A box-shaped arm, 1,040 mm long and 280 mm high, carries the drive of one work station and the idler of another. This part is its front wall. Positions are from its centre, seen from the stations.

- Drive, 375 mm right: reducer with a 189 mm flange, 140 mm pilot and eight M8 screws on 170 mm, which pass through to an adapter behind. Two M6 screws from behind, straight above and below the axis on the same 170 mm, hold the adapter to this wall until the reducer is in. Peak torque 1,960 N m; it carries half of a 250 kg load.
- Idler, 375 mm left: a 40 mm shaft at welding voltage passes through without touching.
- Below the idler, a brush holder with two M6 screws 71 mm apart, 74 mm down. Its lead comes through 61 to 73 mm down as the brush wears.
- The beam that carries the arm bolts on from the front: four M16 screws on 336 x 110 mm, centred 55 mm up, two 12 mm dowels 336 mm apart, and cables in the middle.
- Drive and idler of opposite arms must line up. 120 a year.

Alignment decides how this wall is made. Welding the box pulls the plate, so a seat bored beforehand would end up askew. I laser cut the blank from 20 mm S235 with the reducer's bore left small. After welding, a 193 mm spot face is milled 1 mm deep and the 140 mm pilot is bored in the same setting. Four 6.5 mm holes round the seat hold the arm down meanwhile.

The face that meets the beam is milled in that setting too, level with the reducer's seat: 1 mm deep, 400 mm wide, from the top edge to 40 mm below the centre. For this the idler's end of the arm is shimmed and clamped as well. If the face stayed as the welding leaves it, each 0.1 mm of warp over the 336 mm between the screws would put the drive's axis 0.35 mm out at the idler's bearing, which sits behind the opposite arm, some 1,170 mm from this wall. I ask the designer of the beam's end flanges to finish them at 19 mm instead of 18, which keeps the distance between the arms. Their 20 mm plate still leaves 1 mm to mill.

Behind the milled face, 19 mm of plate give the M16 screws 1.2 diameters of thread, so no nuts are needed inside a closed box. The dowel holes are a tight fit here and fix the arm's place on the beam. So they are not left to the laser, but drilled and reamed after welding, in the setting that bores the pilot.

The idler's hole is 50 mm, which leaves 5 mm of air round the live shaft. A 90 mm hole passes the cables. Under the brush a 34 x 22 mm slot lets the lead travel as the brush wears.

The part in FreeCAD (millimetres):

```python
"""Cross arm face. z = 0 looks at the stations."""

import math
import FreeCAD as App
import Part
from FreeCAD import Vector

PITCH = {3: 0.5, 4: 0.7, 5: 0.8, 6: 1, 8: 1.25, 10: 1.5, 12: 1.75, 16: 2, 20: 1.5}  # M20 is a fine thread, the others are coarse
CLEAR = {3: 3.4, 4: 4.5, 5: 5.5, 6: 6.6, 8: 9, 10: 11, 12: 13.5, 16: 18}
SLIP = 0.04
LEAD_IN, CLAMP_HOLE, CLAMP_OUT = 0.5, 6.5, 18
SKIM = 1
FRAME_DOWEL = (12, 40)
DOWEL_TIGHT = FRAME_DOWEL[0] - SLIP / 2
RV_80N = {"flange": 189, "pilot": 140, "case": (170, 8, 8)}
KEEPER_TURN = 0  # two screws on the case's bolt circle keep an adapter or gear case on its plate
RUN_OUT = 3
HERE = App.Placement()
CENTRE = [(0, 0)]
BEAM = (290, 944, 170)
BEAM_Z = 475
SEAT_PLATE = 20
BEAM_BOLTS = (336, 110)
BEAM_LAND = (400, 180, 25)  # milled face for the beam's flange: width, height from the top edge, cutter's radius
CABLE_HOLE = 90
CROSS_ARM = (1040, 170, 280)
STATION_X = 375
STATION_Z = 505
IDLER_HOLE = 50
COLLECTOR = (80, 36)
BRUSH_GAP = 2
BRUSH_SCREWS = [(32, -35.5), (32, 35.5)]
BRUSH_LEAD = 31
BRUSH_WEAR = 12
BRUSH_SLOT = 22


def place(x, y, z=0, turn=0):
    return App.Placement(Vector(x, y, z), App.Rotation(Vector(0, 0, 1), turn))


def ring(pcd, count, start=None):
    """Points on a bolt circle, straddling the x axis unless a start angle is given."""
    start = 180 / count if start is None else start
    return [(pcd / 2 * math.cos(a), pcd / 2 * math.sin(a)) for a in (math.radians(start + 360 * k / count) for k in range(count))]


def corners(w, h, x=0, y=0):
    return sorted({(x + i * w / 2, y + j * h / 2) for i in (-1, 1) for j in (-1, 1)})


def disc(d, z0, z1, on=HERE, at=CENTRE):
    return [Part.makeCylinder(d / 2, z1 - z0, Vector(x, y, z0)).transformed(on.toMatrix()) for x, y in at]


def drill(on, at, d, depth):
    """Holes into the face whose z points out of the metal. At a thread's diameter they are tapped through."""
    return disc(d, -depth, 0, on, at)


def tap_drill(m):
    return round(m - PITCH[m] + 0.01, 1)


def tap(on, at, m, depth=None, run_out=RUN_OUT):
    """Blind threads, two diameters deep unless stated, drilled some pitches deeper."""
    depth = depth or 2 * m
    core, floor = tap_drill(m), -depth - run_out * PITCH[m]
    return disc(m, -depth, 0, on, at) + disc(core, floor, -depth, on, at)


def seat(on, d, depth):
    """A bore with its lead-in."""
    lead_in = Part.makeCone(d / 2, d / 2 + LEAD_IN, LEAD_IN, Vector(0, 0, -LEAD_IN))
    return disc(d, -depth, -LEAD_IN, on) + [lead_in.transformed(on.toMatrix())]


def spot_face(on, d, at=CENTRE, clear=12):
    return disc(d, 0, clear, on, at)


def oblong(w, h, r, z0, z1, x=0, y=0):
    """A block centred on (x, y), its upright edges rounded."""
    block = Part.makeBox(w, h, z1 - z0, Vector(x - w / 2, y - h / 2, z0))
    upright = [e for e in block.Edges if e.BoundBox.ZLength > (z1 - z0) / 2]
    return block.makeFillet(r, upright)


def keepers(reducer):
    return ring(reducer["case"][0], 2, KEEPER_TURN)


def clamp_holes(on, seat_d, depth):
    return drill(on, ring(seat_d + 2 * CLAMP_OUT, 4), CLAMP_HOLE, depth)  # they hold the piece while its seat is milled, and drain it later


def plate_seat(on, reducer):
    """A reducer's seat in a welded plate: its screws pass through to the case or adapter behind."""
    pcd, count, screw = reducer["case"]
    cuts = spot_face(on, reducer["flange"] + 4)
    cuts += seat(on, reducer["pilot"], SEAT_PLATE)
    cuts += drill(on, ring(pcd, count), CLEAR[screw], SEAT_PLATE)
    cuts += drill(on, keepers(reducer), 6, SEAT_PLATE)
    cuts += clamp_holes(on * place(0, 0, SKIM), reducer["flange"], SEAT_PLATE)
    return cuts


def lead_slot():
    """The lead follows its brush along this as it wears."""
    return oblong(BRUSH_SLOT + BRUSH_WEAR, BRUSH_SLOT, 8, -SEAT_PLATE, 0, BRUSH_LEAD - BRUSH_WEAR / 2)


def brush_seat(on):
    return tap(on, BRUSH_SCREWS, 6) + [lead_slot().transformed(on.toMatrix())]


BEAM_MIDDLE = BEAM_Z + BEAM[2] / 2 - STATION_Z
STATION_BRUSH = place(-STATION_X, 0, 0, -90) * place(COLLECTOR[0] / 2 + BRUSH_GAP, 0)

face = Part.makeBox(CROSS_ARM[0], CROSS_ARM[2], SEAT_PLATE, Vector(-CROSS_ARM[0] / 2, -CROSS_ARM[2] / 2, -SEAT_PLATE))
cuts = plate_seat(place(STATION_X, 0, -SKIM, 90), RV_80N)
# the beam's flange bears here; milled after welding, in one setting with the reducer's seat
cuts.append(oblong(BEAM_LAND[0], 2 * BEAM_LAND[1], BEAM_LAND[2], -SKIM, SKIM, 0, CROSS_ARM[2] / 2))
face = face.cut(cuts)

cuts = drill(HERE, [(-STATION_X, 0)], IDLER_HOLE, SEAT_PLATE)
cuts += drill(HERE, [(0, BEAM_MIDDLE)], CABLE_HOLE, SEAT_PLATE)
cuts += drill(HERE, corners(*BEAM_BOLTS, 0, BEAM_MIDDLE), 16, SEAT_PLATE)
cuts += drill(HERE, corners(BEAM_BOLTS[0], 0, 0, BEAM_MIDDLE), DOWEL_TIGHT, SEAT_PLATE)
cuts += brush_seat(STATION_BRUSH)
face = face.cut(cuts)

result = face.removeSplitter()
Part.show(result)
```
